The left half of a hot vacuum chamber's guard needs a top that carries its 2 mm side wall and also covers the slit valve in front; 30 a year. From the chamber's axis and top face, the wall's outline runs from 197 to 224 mm left at 254 mm forward, slants to 290 mm left at 120 mm forward, and ends 175 mm behind; a 466 mm round flange stands in the middle, M6 threads lie 208 mm left at 146 mm in front and behind, and the foot ring of a drum is screwed down through the same two holes. The valve reaches 312 mm forward and 187 mm left with its top 43 mm below the chamber's, the load lock's wider flange begins where the valve ends, and a matching right half meets this one at the centre plane.

One 2 mm sheet of 5052 can be both top and hood. Its outer edge follows the side wall, to which it is welded, and a 236 mm radius is cut out for the round flange, so 3 mm of air keeps the guard off it. The inner edge stops 0.5 mm short of the centre plane, which leaves 1 mm between the halves.

Two 6.6 mm holes take the drum's own M6 screws, so the sheet is clamped between foot ring and chamber and needs no others.

In front it runs out to 306 mm over the valve. A 16 mm lip folded down stiffens that free edge. At the side a cheek is folded down 112 mm, 8 mm clear of the valve's flange, with its front lower corner cut off at a slant. It ends 10.5 mm behind the lock's flange.

The sheet is laser-cut and folded, then powder-coated together with the side wall.

CAD program (build123d, mm):

```python
"""Left shroud top."""

from build123d import *

UP = (0, 0, 1)
RIGHT = (1, 0, 0)
BACK = (0, 1, 0)
SIDES = (-1, 1)
CLEAR = {3: 3.4, 4: 4.5, 5: 5.5, 6: 6.6, 8: 9, 10: 11, 16: 16.5, 20: 20.5, 22: 22.5}
SHEET = 2
SHROUD_LINE = [(197, -254), (224, -254), (290, -120), (290, 175)]
HOOD_X, HOOD_Y, HOOD_LIP, HOOD_CHEEK = 197, -306, 16, (48, 112)
SHROUD_SCREWS = [(s * 208, y) for s in SIDES for y in (-146, 146)]
SPACER_FLANGE_D = 466
CUT = Mode.SUBTRACT
ABOVE, BELOW = (Align.CENTER, Align.CENTER, Align.MIN), (Align.CENTER, Align.CENTER, Align.MAX)


def seat(point, way=UP, across=None):
    """A place whose z points along way."""
    way = Vector(way).normalized()
    across = Vector(across or (BACK if abs(way.X) > 0.9 else RIGHT))
    return Location(Plane(origin=point, x_dir=across - way * across.dot(way), z_dir=way))


def seats(points, way=UP, frame=Pos()):
    return [frame * seat(point, way) for point in points]


def level(points, z):
    return [(point[0], point[1], z) for point in points]


def boss(d, z0, z1, frame=Pos(), mode=Mode.ADD):
    with Locations(frame * Pos(0, 0, z0)):
        Cylinder(d / 2, z1 - z0, align=ABOVE, mode=mode)


def profile(plane, points):
    """A closed outline; a third number rounds that corner."""
    with BuildSketch(plane) as outline:
        Polygon(*[point[:2] for point in points], align=None)
        for u, v, r in [point for point in points if len(point) == 3]:
            fillet(outline.vertices().sort_by_distance((u, v, 0))[0], r)
    return outline.sketch


def prism(plane, points, start, end, mode=Mode.ADD):
    extrude(profile(plane.offset(start), points), end - start, dir=plane.z_dir, mode=mode)


def drill(places, d, depth):
    """Holes that go in against each place's z; a tapped hole has its thread's major diameter."""
    with Locations(*places):
        Cylinder(d / 2, depth, align=BELOW, mode=CUT)


def fold(plane, points, start, end, t=SHEET):
    """Sheet folded along an anticlockwise outer line, with an inside radius of one thickness."""
    line = [Vector(*point) for point in points]
    inward = [Vector(UP).cross(b - a).normalized() for a, b in zip(line, line[1:])]
    mitres = [inward[0], *[(a + b) / (1 + a.dot(b)) for a, b in zip(inward, inward[1:])], inward[-1]]
    inner = [tuple(point + mitre * t)[:2] for point, mitre in zip(line, mitres)][::-1]
    prism(plane, [points[0], *[(*q, 2 * t) for q in points[1:-1]], points[-1], inner[0], *[(*q, t) for q in inner[1:-1]], inner[-1]], start, end)


def make_right_shroud_top():
    """Its front runs out over the slit valve as a hood, with a lip and a cheek folded down."""
    face, bend = SHROUD_LINE[0][1], 2 * SHEET
    with BuildPart() as p:
        prism(Plane.XY, [(0.5, face), *SHROUD_LINE[1:], (0.5, SHROUD_LINE[-1][1])], 0, SHEET)
        fold(Plane.YZ, [(face, SHEET), (HOOD_Y, SHEET), (HOOD_Y, SHEET - HOOD_LIP)], 0.5, HOOD_X - bend)
        fold(Plane.XZ, [(HOOD_X, SHEET - HOOD_CHEEK[1]), (HOOD_X, SHEET), (HOOD_X - 20, SHEET)], -face + SHEET, -HOOD_Y - bend - 0.5)
        prism(Plane.YZ, [(HOOD_Y, SHEET - HOOD_CHEEK[0]), (HOOD_Y, -HOOD_CHEEK[1]), (face - bend, -HOOD_CHEEK[1])], HOOD_X - bend, HOOD_X, CUT)
        boss(SPACER_FLANGE_D + 6, 0, SHEET, mode=CUT)
        drill(seats(level(SHROUD_SCREWS[2:], SHEET)), CLEAR[6], SHEET)
    return p.part


with BuildPart() as p:
    mirror(make_right_shroud_top(), Plane.YZ)

result = p.part
```
